- Leads the cables of two monitors, four leads of up to 8 mm, down the back of a pole.
- Pole: 35 mm in diameter, powder coated, with no holes and none allowed.
- Fitted by hand from behind, at any height. It must stay where it is put, yet slide down when a collar above is lowered onto it.
- Two of them stack under the collar at its lowest, so each may take at most 12 mm of the pole's length.
- A wall is near: at most 28 mm behind the pole's surface.
- Leads go in and out sideways, plugs already fitted.
- Indoors, black, 80,000 a year.

With no holes to use, the clip has to grip by its own spring. An open band wraps 210 degrees of the pole. It is moulded 0.8 mm smaller in radius than the pole, so it always presses. Its mouth is about 32 mm wide and springs over the 35 mm tube.

Glass-filled nylon, PA6-GF30, is stiff enough to grip with a thin band. Band and loop are 1.6 mm thick throughout and have one profile along the pole, so a plain two-part mould makes them.

The cable loop grows out of the band's back. Inside it is about 26 mm wide and 17.6 mm deep at the middle, enough for four 8 mm leads, and it ends 20.8 mm behind the pole. Its free lip leaves a gap of under 4 mm and bends aside for a lead.

The clip is 10 mm high. The sliding force is to be tested.

The part in FreeCAD (millimetres):

```python
"""Pole clip. The pole's axis runs along x, through z = POLE_D / 2."""

import FreeCAD as App
import Part
from FreeCAD import Vector
from math import atan, cos, degrees, radians, sin, sqrt, tan

DRAFT = 1
POLE_D = 35
CLIP_T = 1.6
POLE_CLIP = (30, 20, 18)
POLE_CLIP_W = 10
BAND_WRAP, BAND_GRIP = 210, 0.8  # a pole's clip springs round the back of the pole and slides on it: degrees; how much smaller its radius is moulded

span, depth, lip = POLE_CLIP
side, centre = span / 2, POLE_D / 2 - BAND_GRIP
band = centre + CLIP_T / 2


def rim(radius, angle):
    """A point round the pole, at an angle from +y."""
    return radius * cos(radians(angle)), centre + radius * sin(radians(angle))


def arc(y, z, radius, first, last):
    """The start, middle and end of an arc round (y, z), its angles from +y."""
    return [
        (y + radius * cos(radians(a)), z + radius * sin(radians(a)))
        for a in (first, (first + last) / 2, last)
    ]


def outline(x, t):
    """The band and its cable loop below z = 0, round to a lip at -y: t to each side of their middle line."""
    outer, inner = band + t, band - t
    first, last = -90 - BAND_WRAP / 2, -90 + BAND_WRAP / 2
    start = (side + t, centre - sqrt(outer**2 - (side + t) ** 2))
    back = 2.5 - side

    # the lip leans out to -y, past a bend of radius 1.5
    turn = degrees(atan(3.5))
    bend_y, bend_z = back - 1.5, lip - depth - 1.5 * tan(radians(turn / 2))
    tip_y, tip_z = -1 - side, lip + 1 - depth

    arcs = [
        # outside of the loop
        arc(side - 7, 7 - depth, 7 + t, 0, -90),
        arc(back + 5, 5 - depth, 5 + t, -90, -180),
        arc(bend_y, bend_z, 1.5 - t, 0, turn),
        arc(tip_y, tip_z, t, turn + 180, turn),
        # inside of the loop
        arc(bend_y, bend_z, 1.5 + t, turn, 0),
        arc(back + 5, 5 - depth, 5 - t, 180, 270),
        arc(side - 7, 7 - depth, 7 - t, -90, 0),
        # band
        [(side - t, centre - sqrt(outer**2 - (side - t) ** 2)), rim(outer, -120), rim(outer, first)],
        arc(*rim(band, first), t, first, first - 180),
        [rim(inner, first), rim(inner, -90), rim(inner, last)],
        arc(*rim(band, last), t, last + 180, last),
        [rim(outer, last), rim(outer, 0), start],
    ]

    # straight lines join the arcs that do not touch
    edges = []
    end = Vector(x, *start)
    for points in arcs:
        a, b, c = [Vector(x, y, z) for y, z in points]
        if end.distanceToPoint(a) > 1e-6:
            edges.append(Part.LineSegment(end, a).toShape())
        edges.append(Part.Arc(a, b, c).toShape())
        end = c
    return Part.Wire(edges)


half_w = POLE_CLIP_W / 2
half = Part.makeLoft(
    [
        outline(0, CLIP_T / 2),
        outline(half_w, CLIP_T / 2 - half_w * tan(radians(DRAFT))),
    ],
    True,  # solid
    True,  # ruled
)
clip = half.fuse(half.mirror(Vector(0, 0, 0), Vector(1, 0, 0)))

result = clip
Part.show(result)
```
